- Closes the front of a six-wheeled carrier's hull, from floor to deck, and takes the tow pull.
- Datum: ground under the vehicle's middle; x toward the tail, y to the right, z up.
- Hull sides: inner faces at y ±586. They are cut to the line that this part takes.
- Floor plate: underside at z 190, front edge at x -661.
- Deck: its turned-down front edge has its inner face at x -1107, down to z 673. The deck's underside is at z 722, with an inside bend radius of 4.
- Front tyres: radius 318, axle at x -498, z 318. The approach angle must be at least 40°.
- Two M16 tow eyes along x, at y ±425, z 650: 8 kN together, into pads 120 x 90 x 20 welded behind.
- Brake release sleeve M16 x 1.5 along x, at y -100, z 640.
- Stones, mud, hosing. 20 a year.

The plate has to meet an upright deck edge and a level floor, and stay clear of the approach line between them. One 4 mm S355 sheet, laser cut and folded three times, does that without a seam where stones strike.

The folds lie at (x -1107, z 615), (-1030, 440) and (-760, 190). The middle one comes nearest to the approach line: a tangent from the tyre to it rises at 48°, against 40 asked. Two sloping facets leave more room in the hull than one straight slope would.

The plate is 1,172 wide, so it fits between the sides and is welded to them. Its top edge stops at z 718, which clears the deck's inside bend. The inside radius is 8, twice the thickness.

The tow eyes pass 17 mm holes into the welded pads, so the pull spreads over the pads' edges instead of a thread in 4 mm sheet. The release sleeve has a 16.5 mm hole and is held by a nut.

The part in CadQuery (millimetres):

```python
"""Nose plate."""

import cadquery as cq

DECK_Z = 725  # top face
DECK_X = 1110
DECK_T, DECK_BEND = 3, 4  # sheet, inside radius
UNDER_DECK = DECK_Z - DECK_T
HULL_Y = 590  # half width
HULL_T, HULL_BEND = 4, 8  # plate and inside radius
FLOOR_Z = 190  # ground clearance
HULL_X = DECK_X - DECK_T
HULL_IN = HULL_Y - HULL_T
HULL_TOP = UNDER_DECK - DECK_BEND
NOSE = [(-HULL_X, HULL_TOP), (-HULL_X, 615), (-1030, 440), (-760, FLOOR_Z)]
BULKHEAD_X = (-661, 341, 610)  # the first stands at the floor plate's front edge, where this plate ends
TOW_Y, TOW_Z = 425, 650
PULL_Y = -100
PULL_Z = 640


def shifted(points, t):
    """The line that runs t to the left of an open line."""
    ways = [(cq.Vector(*b) - cq.Vector(*a)).normalized() for a, b in zip(points, points[1:])]
    lefts = [cq.Vector(-w.y, w.x) for w in [ways[0], *ways, ways[-1]]]
    return [
        (cq.Vector(*p) + (a + b) * (t / (1 + a.dot(b)))).toTuple()[:2]
        for p, a, b in zip(points, lefts, lefts[1:])
    ]


outside = [*NOSE, (BULKHEAD_X[0], FLOOR_Z)]
inside = shifted(outside, HULL_T)

nose = cq.Workplane("XZ").polyline([*outside, *reversed(inside)]).close().extrude(HULL_IN, both=True)
for line, r in ((outside, HULL_BEND + HULL_T), (inside, HULL_BEND)):
    for x, z in line[1:-1]:
        nose = nose.edges(cq.selectors.NearestToPointSelector((x, 0, z))).fillet(r)

nose = (
    nose.copyWorkplane(cq.Workplane("YZ", origin=(-HULL_X, 0, 0)))
    .pushPoints([(-TOW_Y, TOW_Z), (TOW_Y, TOW_Z)])
    .circle(17 / 2)
    .cutBlind(HULL_T)
    .pushPoints([(PULL_Y, PULL_Z)])
    .circle(16.5 / 2)
    .cutBlind(HULL_T)
)

result = nose
```
